In a benchtop centrifuge the motor and rotor float together on three rubber mounts, and this part joins the motor to them. With the motor's axis as origin, the mounts' M6 studs stand at radius 120, at 60°, 180° and 300°. The motor is 90 mm across and stands on top, with four M5 threads, 10 deep, at radius 32, at 45° and every 90° on. At the part's level a power supply fills everything beyond x = 79, and a fan fills x from -140 to -60 and y from 40 to 120. A missing tube makes 312 N of rotating unbalance, 111 mm above the part. At 180° something must reach radius 132, so that it meets a sway switch, 1.2 mm further out, when the drive sways too far. It also needs an earth point. We build 3,000 machines a year.

A full disc out to the mounts would run into supply and fan, so I use a 100 mm disc with three arms that pass between them. Each arm tapers from 68 mm at the axis to 24 mm at its mount. The round end reaches radius 132, which is also the edge that the sway switch needs.

The unbalance tips the plate with 312 N × 0.113 m ≈ 35.3 N·m. The worst-placed mount takes 35.3 / (1.5 × 0.12) ≈ 196 N. Where the arm leaves the disc, that is 196 × 70 / 188 mm³ ≈ 73 MPa in 4.76 mm sheet. The unbalance rotates, so it bends each arm up and down at every turn, and the limit is not the 235 MPa yield of S235 but its fatigue strength in bending, about half its 360 MPa tensile strength, or 180 MPa. That leaves a factor of about 2.5 for the laser-cut edges and the sharp corners between arm and disc.

The plate is flat, so a laser cuts it whole, and plating protects it. Holes of 5.5 and 6.6 mm give the M5 and M6 threads some play. The earth stud's 4 mm hole sits in the arm at 180°, 80 mm out. A 20 mm hole lies at the centre.

The model, in FreeCAD:

```python
"""Motor plate."""

from math import cos, radians, sin

import FreeCAD as App
import Part
from FreeCAD import Vector

CLEAR_M5 = 5.5
CLEAR_M6 = 6.6
STUD_HOLE = 4
CRADLE_EARTH = (-80, 0)
MOUNT_R = 120
CRADLE_R = 50
CRADLE_ARM = (68, 24)
CRADLE_T = 4.76
MOTOR_BOLT_R = 32

Z = Vector(0, 0, 1)


def polar(r, angle):
    return r * cos(radians(angle)), r * sin(radians(angle))


def circle_of(r, count, start=0):
    return [polar(r, start + k * 360 / count) for k in range(count)]


MOUNTS = circle_of(MOUNT_R, 3, 60)
MOTOR_BOLTS = circle_of(MOTOR_BOLT_R, 4, 45)

root, tip = (width / 2 for width in CRADLE_ARM)

# One arm along +x, with its round end
sides = Part.makePolygon([
    Vector(MOUNT_R, tip, 0),
    Vector(0, root, 0),
    Vector(0, -root, 0),
    Vector(MOUNT_R, -tip, 0),
])
end = Part.Arc(
    Vector(MOUNT_R, -tip, 0), Vector(MOUNT_R + tip, 0, 0), Vector(MOUNT_R, tip, 0)
).toShape()
arm = Part.Face(Part.Wire(sides.Edges + [end])).extrude(Z * CRADLE_T)
arms = [arm.rotated(Vector(), Z, angle) for angle in (60, 180, 300)]

# The disc is turned to put its seam inside an arm
disc = Part.makeCylinder(CRADLE_R, CRADLE_T).rotated(Vector(), Z, 60)
plate = disc.multiFuse(arms).removeSplitter()

holes = []
for spots, d in ((MOUNTS, CLEAR_M6), (MOTOR_BOLTS, CLEAR_M5), ([CRADLE_EARTH], STUD_HOLE), ([(0, 0)], 20)):
    for x, y in spots:
        holes.append(Part.makeCylinder(d / 2, CRADLE_T + 2, Vector(x, y, -1)))

result = plate.cut(holes)
Part.show(result)
```
